Screw caps leave a vibrating bowl one behind another, and must slide by their own weight to a track that lies lower.

- Datum: middle of the outlet floor's end, on its upper face; x runs toward the track.
- Outlet: lane 31 mm wide; its end shakes by about 0.6 mm each way.
- Track: starts at x = 238 mm, with its floor 94 mm below the datum. Its groove is 31 mm wide and it shakes by 0.3 mm.
- Support: an upright stainless guard plate runs alongside, on the right as the caps travel, its face 29 mm from the lane's middle. It stands still.
- Caps: Ø29 × 16 mm, 3 g, polypropylene, up to 30 a minute, lying flat.
- The chute may touch neither bowl nor track.
- One per machine, 40 machines a year.

The straight line from outlet to track falls about 93 mm over 239, or 21°. That is a slope of 0.39 against a friction of roughly 0.3 for polypropylene on steel, so caps slide, but a dirty chute could hold them up. Wiping it belongs to the daily clean. The wiping hand meets the cut edges, which the laser leaves sharp, so they are broken by 0.3 mm all round, on the flat blank, before it is folded.

It is one strip of 1.5 mm 304 sheet, laser-cut and folded into a channel 246 mm long. The lane is 32 mm wide, which gives a Ø29 cap 3 mm of play in all, too little for caps to wedge side by side. The walls stand 14 mm high beside a 16 mm cap.

One wall folds outward at the top into a flange 11.5 mm wide. It reaches the guard plate and is welded there, so the chute needs no bracket. Set 2 mm beyond the outlet and 1 mm lower, the chute stays clear of the shaking bowl. At the far end its floor stops about 7 mm short of the track, which a cap bridges easily.

CAD program (FreeCAD, mm):

```python
"""Bowl chute."""

import FreeCAD as App
import Part
from FreeCAD import Vector
from math import hypot, sin, tan

EDGE_BREAK = 0.3  # on cut edges that a hand meets
DIAL_AT = (200, 60)
NEST_R = 210
BELT_Z, STEP_DOWN = 1140, 0.5
WORK_Z = BELT_Z + 2 * STEP_DOWN
BOTTLE_H = 90
CAP_H = 16
CAP_WALL = 2
CAP_LOOSE = 6
CAP_TOP = WORK_Z + BOTTLE_H + CAP_WALL + CAP_LOOSE
TRANSFER_STROKE = 100
BOWL_AT = (-545, -82)
BOWL_Z = 1195
BOWL_FLOOR_T = 2
BOWL_TAIL = 110
LANE_PITCH = 60
LANE_TURNS = 2
OUTLET_H = BOWL_FLOOR_T + LANE_PITCH * LANE_TURNS
CHUTE_T, CHUTE_WALL, CHUTE_LANE, CHUTE_GAP = 1.5, 14, 32, 2
TRACK_Y = DIAL_AT[1] - NEST_R - TRANSFER_STROKE
TRACK_X = (-197, 172)
TRACK_FLOOR = CAP_TOP - CAP_H
TRACK_SHELF_W = 88
BEAM_T = 12
BEAM_FACE = TRACK_Y - TRACK_SHELF_W / 2
GUARD_T = 3


def rounded(points, radii):
    """The edges of an open line through the points, with its corners rounded."""
    edges = []
    start = points[0]
    for a, p, b, r in zip(points, points[1:], points[2:], radii):
        u, v = (a - p).normalize(), (b - p).normalize()
        angle = u.getAngle(v)
        back = r / tan(angle / 2)
        middle = p + (u + v).normalize() * (r / sin(angle / 2) - r)
        edges.append(Part.LineSegment(start, p + u * back).toShape())
        edges.append(Part.Arc(p + u * back, middle, p + v * back).toShape())
        start = p + v * back
    edges.append(Part.LineSegment(start, points[-1]).toShape())
    return edges


def folded(line, t):
    """The section of a folded sheet, on the YZ plane. line is one of its faces, with the metal on its left; the inside radii are t."""
    points = [Vector(0, y, z) for y, z in line]
    ways = [(b - a).normalize() for a, b in zip(points, points[1:])]
    lefts = [Vector(0, -w.z, w.y) for w in ways]
    shifts = [lefts[0], *[(a + b) * (1 / (1 + a.dot(b))) for a, b in zip(lefts, lefts[1:])], lefts[-1]]
    other = [p + s * t for p, s in zip(points, shifts)]
    outside = [a.cross(b).x > 0 for a, b in zip(ways, ways[1:])]
    edges = rounded(points, [t + t * out for out in outside])
    edges.append(Part.LineSegment(points[-1], other[-1]).toShape())
    edges += rounded(other[::-1], [t + t * (not out) for out in outside[::-1]])
    edges.append(Part.LineSegment(other[0], points[0]).toShape())
    return Part.Face(Part.Wire(edges))


CHUTE_X, CHUTE_Z = BOWL_AT[0] + BOWL_TAIL + CHUTE_GAP, BOWL_Z + OUTLET_H - 1
CHUTE_RUN, CHUTE_DROP = TRACK_X[0] + 3 - CHUTE_X, CHUTE_Z - TRACK_FLOOR


def make_bowl_chute():
    """Stands still on the track guard, to which its flange is welded; caps slide down it by their weight.
    Drawn level, from the middle of its own floor's end, on the upper face; in place that point lies 2 beyond the brief's datum and 1 lower, and the chute falls by 21 degrees along x."""
    half, guard = CHUTE_LANE / 2 + CHUTE_T, BEAM_FACE + BEAM_T + GUARD_T - TRACK_Y
    line = [(guard, CHUTE_WALL - CHUTE_T), (-half, CHUTE_WALL - CHUTE_T), (-half, -CHUTE_T), (half, -CHUTE_T), (half, CHUTE_WALL)]
    length = round(hypot(CHUTE_RUN, CHUTE_DROP)) - 10
    chute = folded(line, CHUTE_T).extrude(Vector(length, 0, 0))

    # All round the blank: both ends, the flange's edge and the plain wall's top; the other long edges are bend lines
    cut_edges = []
    for e in chute.Edges:
        c = e.CenterOfMass
        at_end = e.BoundBox.XLength < 0.01
        on_flange = abs(c.y - guard) < 0.01
        on_wall = abs(c.z - CHUTE_WALL) < 0.01 and c.y > half - CHUTE_T - 0.01
        if at_end or on_flange or on_wall:
            cut_edges.append(e)
    return chute.makeChamfer(EDGE_BREAK, cut_edges)


result = make_bowl_chute()
Part.show(result)
```
